A plastic housing on a truck's pole encloses the foot of a navigation scanner. It needs a lid that comes off to reach the plugs.

The housing's rim is flat and rises rearward at 8°. Positions are measured in that plane from a datum on the centre line, 1.6 mm ahead of the rim.
- Rim outside: 150 mm wide in front, 151 mm at the back, 250 mm rearmost, with all four corners cut off by about 15 × 13 mm.
- The scanner stands upright through the lid: 96 mm square with 14 mm corner radii, centred 95 mm from the datum. It must not be touched.
- Its viewing window begins 45 mm above the datum, measured upright, and looks all round.
- Two posts with M4 threads end flush with the rim, 38 mm to each side and 160 mm from the datum.

Mass counts at this height: 0.3 kg at most. The colour must match the dark housing. 300 a year.

Rim and posts lie in one plane, so the lid is a flat sheet. I cut it by laser from 3 mm aluminium and powder coat it. It weighs about 0.22 kg; steel of the same thickness would weigh over 0.6 kg.

The outline follows the rim, cut corners included. Only the front edge stands out, by 0.6 mm.

The scanner is upright while the lid leans by 8°. Its 96 mm therefore take 97 mm along the slope, plus 0.4 mm for the sheet's thickness. A 100 mm square opening with 16 mm corners leaves more than 1 mm in front and behind, and 2 mm at the sides.

The view limits the height at the back. There the rim has risen by 250 × sin 8° = 35 mm, and the sheet adds 3 mm. The lid stays 7 mm below the scanner's window.

Two 4.5 mm holes take the M4 screws. The rim supports the sheet all round, so two are enough.

The part in OpenSCAD (millimetres):

```openscad
// Head lid.

$fn = 96;

CLEAR_M4 = 4.5;  // ISO 273 medium
BULKHEAD_Y = 385;
BULKHEAD_T = 8;
BULKHEAD_BACK = BULKHEAD_Y + BULKHEAD_T;
POLE_SIZE = [80, 50];
POLE_BACK = BULKHEAD_BACK + POLE_SIZE[1];
HEAD_HALF = 76;
HEAD_SLOPE = 8;
LIDAR_Y = 292;
LIDAR_SIZE = 96;
LIDAR_GAP = 2;
LIDAR_RADIUS = 16;
HEAD_TOP_Y = 198;
HEAD_LID_T = 3;
LID_POST_AT = [38, 160];

// Distance up the sloped head top to a horizontal position y.
function along(y) = (y - HEAD_TOP_Y) / cos(HEAD_SLOPE);

// Corners of the right half, from the front to the back, and their mirror images.
function both_sides(half) = concat(
    half,
    [for (i = [len(half) - 1 : -1 : 0]) if (half[i][0] != 0) [-half[i][0], half[i][1]]]
);

module rounded_square(size, radius) {
    offset(r = radius)
        square(size - 2 * radius, center = true);
}

linear_extrude(HEAD_LID_T)
    difference() {
        polygon(both_sides([
            [HEAD_HALF - 16, 1],
            [HEAD_HALF - 1, 14],
            [HEAD_HALF - 0.5, along(POLE_BACK - 10)],
            [HEAD_HALF - 16, along(POLE_BACK + 3)]
        ]));

        // Lidar opening
        translate([0, along(LIDAR_Y)])
            rounded_square(LIDAR_SIZE + 2 * LIDAR_GAP, LIDAR_RADIUS);

        // Lid screws
        for (side = [-1, 1])
            translate([side * LID_POST_AT[0], LID_POST_AT[1]])
                circle(d = CLEAR_M4);
    }
```
